At the outer end of a lamp's last arm, this piece carries an upright candlestick. Datum is its vertical axis at the arm's mid-height. The arm, a 7.94 mm square steel tube with a 6.1 mm bore, is brazed in from one side. On top sit a dish 0.76 mm thick, flat out to radius 15, and a cup with a 3 mm floor; both have 14 mm holes, must be centred, and are clamped down by a 1/8 IP lamp pipe (10.08 mm, 27 threads an inch) screwed into this piece. Three 1.85 mm leads pass from the arm up the pipe, and are fed in from below through an opening that a cap with an M13 x 0.5 stud, 3.6 mm long, then closes. It holds 0.8 kg, plus 20 N when someone leans on the lamp. Production is 2,000 a year.

Everything but the arm's seat is round, so the hub is turned from C360 brass and the seat is milled. The seat is 8.04 mm square, for a brazing gap, with a 6 mm wire hole behind it.

The body flares from a narrow neck to a 31 mm seat that supports the whole flat of the dish. From it rises a spigot 13.7 mm in diameter, which centres dish and cup by their 14 mm holes. The spigot is 3.5 mm high and the two floors together 3.76, so the spigot ends just below the top of the cup's floor.

The pipe thread runs 12.5 mm down through spigot and neck, which gives the tall candlestick a long hold. Below it a 12.5 mm room lets the leads turn upward, and its threaded mouth takes the cap.

The model, in FreeCAD:

```python
"""Hub."""

import math

import FreeCAD as App
import Part
from FreeCAD import Vector

PIPE_D = 10.08
TIER = 12
SEAT_X = 7
SEAT_W = 8.04
SEAT_CORNER = 1.05
WIRE_HOLE = 6
WIRE_END = 5.2
BARREL_R, BEAD_OUT, BEAD_R, COVE_R = 11.25, 12.25, 1.3, 0.6
ROOM_D = 12.5
ROOM_ROOF = 3.1
END_Z, JOINT_Z = TIER / 2 + BEAD_R, TIER / 2
DRUM_R = 15
CAP_THREAD = 13
CAP_TAP = 4.4
NECK_TOP = 12.5
NECK_R = 15.5
SPIGOT_D = 13.7
SPIGOT_TOP = 16
HUB_TAP = 12.5


def line(start, end):
    return Part.LineSegment(start, end).toShape()


def arc(start, end, centre):
    """The shorter arc from start to end about centre."""
    radius = (start - centre).Length
    middle = centre + ((start - centre) + (end - centre)).normalize() * radius
    return Part.Arc(start, middle, end).toShape()


def turned(edges):
    """The solid that a closed profile in the XZ plane sweeps about the Z axis."""
    return Part.Face(Part.Wire(edges)).revolve(Vector(0, 0, 0), Vector(0, 0, 1), 360)


def arm_seat(side, wire_end=WIRE_END):
    """The square brazing seat on the +x (1) or -x (-1) side of a barrel; its wire hole is narrower than the arm's bore, and hides the sawn edge."""
    seat = Part.makeBox(
        DRUM_R, SEAT_W, SEAT_W,
        Vector(side * (SEAT_X + DRUM_R / 2) - DRUM_R / 2, -SEAT_W / 2, -SEAT_W / 2),
    )
    along_x = [e for e in seat.Edges if abs(e.tangentAt(e.FirstParameter).x) > 0.9]
    seat = seat.makeFillet(SEAT_CORNER, along_x)
    wire_hole = Part.makeCylinder(
        WIRE_HOLE / 2, SEAT_X - wire_end, Vector(side * wire_end, 0, 0), Vector(side, 0, 0)
    )
    return seat.fuse(wire_hole)


def barrel():
    """A barrel with a whole bead below and half a bead at the joint face, and the wire room that its cap shuts."""
    # The coves run tangent from the barrel wall into the beads
    bead_x = BEAD_OUT - BEAD_R
    dx = BARREL_R + COVE_R - bead_x
    dz = math.sqrt((BEAD_R + COVE_R) ** 2 - dx**2)
    wall_z = JOINT_Z - dz
    share = BEAD_R / (BEAD_R + COVE_R)
    cove_x, cove_z = bead_x + share * dx, JOINT_Z - share * dz

    points = [
        Vector(0, 0, -END_Z),
        Vector(bead_x, 0, -END_Z),
        Vector(cove_x, 0, -cove_z),
        Vector(BARREL_R, 0, -wall_z),
        Vector(BARREL_R, 0, wall_z),
        Vector(cove_x, 0, cove_z),
        Vector(BEAD_OUT, 0, JOINT_Z),
        Vector(0, 0, JOINT_Z),
    ]
    piece = turned([
        line(points[0], points[1]),
        arc(points[1], points[2], Vector(bead_x, 0, -JOINT_Z)),
        arc(points[2], points[3], Vector(BARREL_R + COVE_R, 0, -wall_z)),
        line(points[3], points[4]),
        arc(points[4], points[5], Vector(BARREL_R + COVE_R, 0, wall_z)),
        arc(points[5], points[6], Vector(bead_x, 0, JOINT_Z)),
        line(points[6], points[7]),
        line(points[7], points[0]),
    ])
    end = Vector(0, 0, -END_Z)
    cap_thread = Part.makeCylinder(CAP_THREAD / 2, CAP_TAP, end)
    room = Part.makeCylinder(ROOM_D / 2, END_Z + ROOM_ROOF, end)
    return piece.cut(cap_thread).cut(room)


# x, z and fillet radius of each corner
neck = [
    (BEAD_OUT, TIER / 2, 0),
    (BEAD_OUT, 6.6, COVE_R),
    (11.5, 7.4, COVE_R),
    (13.5, 8.6, BEAD_R),
    (13.5, 10, COVE_R),
    (NECK_R, 11, BEAD_R),
    (NECK_R, NECK_TOP, 0),
    (SPIGOT_D / 2, NECK_TOP, 0),
    (SPIGOT_D / 2, SPIGOT_TOP, 0),
    (0, SPIGOT_TOP, 0),
    (0, TIER / 2, 0),
    (BEAD_OUT, TIER / 2, 0),
]
corners = [Vector(x, 0, z) for x, z, radius in neck]
neck_edges = []
start = corners[0]
for i in range(1, len(corners) - 1):
    corner, radius = corners[i], neck[i][2]
    if radius == 0:
        neck_edges.append(line(start, corner))
        start = corner
        continue
    back = (corners[i - 1] - corner).normalize()
    ahead = (corners[i + 1] - corner).normalize()
    half = back.getAngle(ahead) / 2
    setback = radius / math.tan(half)
    centre = corner + (back + ahead).normalize() * (radius / math.sin(half))
    arc_start, arc_end = corner + back * setback, corner + ahead * setback
    neck_edges.append(line(start, arc_start))
    neck_edges.append(arc(arc_start, arc_end, centre))
    start = arc_end
neck_edges.append(line(start, corners[-1]))

hub = barrel().fuse(turned(neck_edges))
hub = hub.cut(Part.makeCylinder(ROOM_D / 2, SPIGOT_TOP - HUB_TAP))
hub = hub.cut(Part.makeCylinder(PIPE_D / 2, END_Z + SPIGOT_TOP, Vector(0, 0, -END_Z)))
hub = hub.cut(arm_seat(-1))

result = hub.removeSplitter()
Part.show(result)
```
